Chain strands, bought as complete units, are screwed into welded conveyor frames. The frame's tubes lie beside the threads, not under them, so each thread needs a fixing point in the frame's corner.

- Two square tubes of 50.8 mm meet there at a right angle. Their tops are level.
- The strand is 44 mm wide and lies on the frame's crossbars, so its underside is level with the tube tops.
- An M8 thread, 18 mm deep, opens downward in the strand. It is 25 mm from the inner face of each tube.
- If a trolley jams, the chain's pull loads each fixing point with up to 1.2 kN along the strand.
- The weight of strand and trolley rests on the crossbars.
- Screws are driven from below. Welding may shift the fixing point slightly.

Volume: 1,200 a year. The parts are painted with the frame.

Since the crossbars carry the weight, this part only holds the strand down and in place. A flat square of S235 plate does that.

It measures 50 x 50 x 6.35 mm. With its hole in the middle, two edges touch the two tubes and are welded to them. All four corners are clipped by 8 mm x 45°, because a sharp corner would meet the weld that joins the tubes. If that weld has a 3 mm throat, it would hold the hole about 2 mm too far from each tube, and the screw has only 0.5 mm of play. The clipped corner stays 2.7 mm clear of it. The square fits either way round, so it can't be put in wrongly.

Its top is set level with the tubes and lies against the strand. The screw therefore clamps the plate directly to the strand and doesn't bend it.

The clipped corners leave 34 mm of each edge to weld, so a jam puts 1.2 kN on 68 mm of weld. With a 3 mm throat that is 6 MPa.

The hole is 9 mm for an M8 screw, which takes up 0.5 mm of error to each side. At 6.35 mm thick, the plate leaves most of a short screw for the strand's thread. Outline and hole are laser-cut in one pass.

CAD program (CadQuery, mm):

```python
"""Strand pad."""

import cadquery as cq

CLEAR = {3: 3.4, 4: 4.5, 5: 5.5, 6: 6.6, 8: 9, 10: 11, 12: 13.5, 16: 17.5, 20: 22}
STRAND_PAD, STRAND_CLIP = (50, 50, 6.35), 8  # the clipped corner clears the weld that joins the tubes

result = (
    cq.Workplane("XY")
    .box(*STRAND_PAD, centered=(True, True, False))
    .edges("|Z")
    .chamfer(STRAND_CLIP)
    .faces(">Z")
    .workplane(origin=(0, 0, 0))
    .hole(CLEAR[8])
)
```
